Four controls on the front of a bass guitar need something to grip. Heights are from the floor of the round seat, 22 mm across, in which each control is mounted; the wood around it stands 1 to 7 mm higher.

The control's shaft is 6 mm in diameter and ends at 14 mm. It has a flat, 1.5 mm from the axis, from 6 mm up to the end. Round its foot are a threaded bush of 7 mm, up to 4 mm high, and a nut, 11.6 mm across its corners, up to 2.5 mm high. The part must turn 300 degrees without touching nut, seat or wood, and must come off for repairs.

Players turn it by feel, with damp fingers, while they play. It shows, and should match gold-plated fittings. 4,000 a year.

Grip and clearance decide this one. I turn it from brass bar, knurl the outside for damp fingers, and gold plate it.

At 18.8 mm in diameter it leaves 1.6 mm all round in the seat. It is 18 mm tall and starts 1 mm above the floor, so 12 mm or more stands above the wood to hold. The top edge is rounded to 2 mm.

Underneath, a recess 14 mm wide and 4.5 mm deep clears nut and bush. The 6.1 mm bore goes 15 mm deep, 2 mm past the shaft's end, so the shaft never lifts the knob.

An M4 set screw holds it and lets it come off. Its hole is 9.5 mm above the knob's lower face, close to the middle of the shaft's flat, so the screw bears on the flat and also carries the turning force. A 6 mm screw ends nearly 2 mm below the knurl, out of the fingers' way.

The model, in FreeCAD:

```python
"""Knob. z = 0 is its lower face, 1 mm above the floor of the seat."""

import FreeCAD as App
import Part
from FreeCAD import Vector

KNOB_D = 18.8
KNOB_H = 18
KNOB_BORE = (6.1, 15)
KNOB_SKIRT = (14, 4.5)
KNOB_SCREW_Z = 9.5
KNOB_DOME = 2
knob_screw_hole = Part.makeCylinder(
    4 / 2, KNOB_D, Vector(0, 0, KNOB_SCREW_Z), Vector(1, 0, 0)
)

r = KNOB_D / 2
knob = Part.makeCylinder(r, KNOB_H)
top_edges = [e for e in knob.Edges if e.BoundBox.ZMin > KNOB_H - 0.01]
knob = knob.makeFillet(KNOB_DOME, top_edges)

bore = Part.makeCylinder(KNOB_BORE[0] / 2, KNOB_BORE[1])
skirt = Part.makeCylinder(KNOB_SKIRT[0] / 2, KNOB_SKIRT[1])
knob = knob.cut(bore.fuse(skirt)).cut(knob_screw_hole).removeSplitter()

result = knob
Part.show(result)
```
